This is the rigid centre of a driven wheel on an 85 g desk robot. Take the wheel's mid-plane on the shaft axis as datum.

The steel shaft is 3 mm in diameter and 2.5 mm over its flat. The flat begins 3.5 mm inboard of the datum, at a shoulder, and the shaft ends 3.5 mm outboard. Its diameter varies by 0.025 mm, and we expect 0.1 mm of scatter in the bore. The tyre is a rubber ring 7 mm wide that will be stretched over a 28 mm seat; it must not walk off sideways.

The motor stalls at 0.031 N m, and a hand may load the wheel with 20 N. An assembler pushes the wheel on with a thumb, and it then stays on in normal driving. Pupils see the outer face. Yearly need: 6,000.

The shaft fit decides most of this part. The bore is a D only 0.01 mm under the shaft's size, and two crush ribs, 0.12 mm high and 2 mm long at full height, press the shaft against the flat. They take up the scatter that a plain bore would turn into either a loose wheel or one too tight for a thumb. A 0.3 mm chamfer on the motor side starts the shaft. At stall the flat carries about 11 MPa at its edge, which ABS stands.

Injection-moulded ABS suits 6,000 a year. The mould parts at the mid-plane, and both ways from there the windows draft 0.6°, the tyre's seat 0.84° and the bead 2.1°.

Three spokes, as deep as the 7 mm wheel, widen from about 2.5 mm at the 7.8 mm boss to 4.6 mm at the 1.5 mm rim. A bead round the rim, 2 mm wide and 0.6 mm high, locks the tyre sideways. A 1 mm slit runs from the bore into the window opposite a spoke.

The part in build123d (millimetres):

```python
"""Wheel hub. Three-spoke hub, parted at its mid-plane. Two crush ribs in the slit boss force the 3 mm D shaft against the flat; a thumb presses it on."""

from math import cos, hypot, radians, sin, tan
from build123d import *

SHAFT_D, SHAFT_FLAT = 3, 2.5  # 3 mm D shaft
DRAFT = 0.6
WHEEL_W = 7
RIM_D, RIM_T, BOSS_D = 28, 1.5, 7.8
SPOKES, SPOKE_W, SPOKE_FLARE = 3, 1.5, 7  # width as if at the axis, and each flank's angle
WINDOW_RIM_R, WINDOW_BOSS_R, WINDOW_EDGE_R = 3, 1, 0.4
SLIT_W, BORE_GRIP, LEAD_IN = 1, 0.01, 0.3
CRUSH_R, CRUSH_H, CRUSH_L, CRUSH_ANGLES = 0.35, 0.12, 2, (-45, -135)  # ribs in the bore
BEAD_W, BEAD_H = 2, 0.6  # keeps the tyre on
LOW = (Align.CENTER, Align.CENTER, Align.MIN)


def polar(radius, angle):
    return radius * cos(radians(angle)), radius * sin(radians(angle))


def d_section(d, over_flat):
    with BuildSketch() as section:
        Circle(d / 2)
        with Locations((0, over_flat - d / 2)):
            Rectangle(d, d, align=(Align.CENTER, Align.MIN), mode=Mode.SUBTRACT)
    return section.sketch


def hub_windows():
    """The three openings between the flared spokes, at the wheel's mid-plane."""
    flare = SPOKE_W / 2 + RIM_D / 2 * tan(radians(SPOKE_FLARE))
    with BuildSketch() as windows:
        Circle(RIM_D / 2 - RIM_T)
        Circle(BOSS_D / 2, mode=Mode.SUBTRACT)
        with PolarLocations(0, SPOKES, start_angle=90):
            Polygon((0, -SPOKE_W / 2), (RIM_D / 2, -flare), (RIM_D / 2, flare), (0, SPOKE_W / 2), align=None, mode=Mode.SUBTRACT)
        fillet([v for v in windows.vertices() if hypot(v.X, v.Y) < BOSS_D and abs(v.Y) > 0.01], WINDOW_BOSS_R)
        fillet([v for v in windows.vertices() if hypot(v.X, v.Y) > BOSS_D and abs(v.Y) > 0.01], WINDOW_RIM_R)
    return windows.sketch


rim, half = RIM_D / 2, WHEEL_W / 2
lean = half * tan(radians(DRAFT))
with BuildPart() as hub:
    with BuildSketch(Plane.XZ):
        Polygon((0, 0), (rim + BEAD_H, 0), (rim + BEAD_H - lean, BEAD_W / 2), (rim, BEAD_W / 2), (rim - lean, half), (0, half), align=None)
    revolve(axis=Axis.Z)
    extrude(hub_windows(), half, taper=-DRAFT, mode=Mode.SUBTRACT)
    fillet([e for w in hub.faces().sort_by(Axis.Z)[-1].inner_wires() for e in w.edges()], WINDOW_EDGE_R)
    mirror(about=Plane.XY)
    extrude(d_section(SHAFT_D - BORE_GRIP, SHAFT_FLAT - BORE_GRIP), half, both=True, mode=Mode.SUBTRACT)
    chamfer(hub.faces().sort_by(Axis.Z)[0].inner_wires().sort_by(SortBy.LENGTH)[0].edges(), LEAD_IN)
    with Locations(*[polar(SHAFT_D / 2 + CRUSH_R - CRUSH_H, angle) for angle in CRUSH_ANGLES]):
        Cylinder(CRUSH_R, CRUSH_L)
        with Locations(Pos(Z=CRUSH_L / 2), Pos(Z=-CRUSH_L / 2) * Rot(X=180)):
            Cone(CRUSH_R, CRUSH_R / 3, half - CRUSH_L / 2 - LEAD_IN, align=LOW)
    Box(SLIT_W, BOSS_D, WHEEL_W, align=(Align.CENTER, Align.MAX, Align.CENTER), mode=Mode.SUBTRACT)

result = hub.part
```
